Two identical pins carry a caulking gun's trigger: one is its pivot, the other drives a link.

Each must:
- pass through two plastic cheeks, each 3.5 mm thick with a 6 mm hole, 25 mm over their outer faces;
- carry, between the cheeks, either a frame section 17 mm wide or a link eye 17.4 mm wide, both with 6 mm holes; the eye is open at the back, where the drive pin's shank meets the frame and stops the trigger as it opens;
- let the trigger swing 42.7° freely, about 11,700 times, without pinching the cheeks;
- take about 2,000 N across its axis in a rare overload;
- stay in for life, and stand no more than 3 mm beyond either cheek, with nothing to catch a finger;
- resist damp.

Needed: 200,000 a year, closed on the line in seconds.

Closing must not squeeze the cheeks. I therefore use a shoulder rivet: a 5.8 mm shank, 25.4 mm long, stands 0.4 mm clear of the 25 mm trigger. Its hollow tail, 4.1 mm across with a 0.5 mm wall, rolls over a bought M4 washer that rests on the shoulder.

The low domed head is 8 mm across and 1.8 mm high. Washer and roll stand 1.3 mm beyond the shoulder at the other end.

Cold heading in C10C suits 200,000 a year, and the steel is soft enough to roll. Paint keeps off rust, but rolling breaks it on the tail, which therefore needs a dab of paint after closing.

That softness has a price. With the load spread evenly, 2,000 N bends the shank to about 3.25 × 2,000/19.2 = 340 MPa, close to the yield of drawn C10C. A slight set after an overload is possible and needs a trial.

CAD program (FreeCAD, mm):

```python
"""Rivet. As set, along z from under its head. The hollow tail is rolled over a washer that lies on the shoulder."""

import math

import FreeCAD as App
import Part
from FreeCAD import Vector

TRIGGER_W = 25
RIVET_HEAD_D, RIVET_HEAD_H = 8, 1.8
RIVET_D = 5.8
RIVET_GRIP = TRIGGER_W + 0.4
TAIL_D, TAIL_WALL, TAIL_ROLL_D = 4.1, 0.5, 6.2  # the hollow tail is rolled over a washer
TAIL_BORE = TAIL_D - 2 * TAIL_WALL
WASHER_T = 0.8

roll_z = RIVET_GRIP + WASHER_T
roll_r = 0.8 * TAIL_WALL
roll_top = roll_z + TAIL_WALL
arc_z = roll_top - roll_r
outer_x = TAIL_ROLL_D / 2 - roll_r
inner_x = TAIL_BORE / 2 + roll_r
mid = roll_r * math.sqrt(0.5)

head = Part.Ellipse(
    Vector(RIVET_HEAD_D / 2, 0, 0), Vector(0, 0, RIVET_HEAD_H), Vector(0, 0, 0)
).toShape(1.5 * math.pi, 2 * math.pi)
outside = Part.makePolygon([
    Vector(RIVET_HEAD_D / 2, 0, 0),
    Vector(RIVET_D / 2, 0, 0),
    Vector(RIVET_D / 2, 0, RIVET_GRIP),
    Vector(TAIL_D / 2, 0, RIVET_GRIP),
    Vector(TAIL_D / 2, 0, roll_z),
    Vector(TAIL_ROLL_D / 2, 0, roll_z),
    Vector(TAIL_ROLL_D / 2, 0, arc_z),
])
outer_roll = Part.Arc(
    Vector(TAIL_ROLL_D / 2, 0, arc_z),
    Vector(outer_x + mid, 0, arc_z + mid),
    Vector(outer_x, 0, roll_top),
).toShape()
top = Part.LineSegment(Vector(outer_x, 0, roll_top), Vector(inner_x, 0, roll_top)).toShape()
inner_roll = Part.Arc(
    Vector(inner_x, 0, roll_top),
    Vector(inner_x - mid, 0, arc_z + mid),
    Vector(TAIL_BORE / 2, 0, arc_z),
).toShape()
bore = Part.makePolygon([
    Vector(TAIL_BORE / 2, 0, arc_z),
    Vector(TAIL_BORE / 2, 0, RIVET_GRIP),
    Vector(0, 0, RIVET_GRIP - TAIL_WALL),
    Vector(0, 0, -RIVET_HEAD_H),
])

profile = Part.Wire([head, outside, outer_roll, top, inner_roll, bore])
rivet = Part.Face(profile).revolve(Vector(0, 0, 0), Vector(0, 0, 1), 360)

result = rivet
Part.show(result)
```
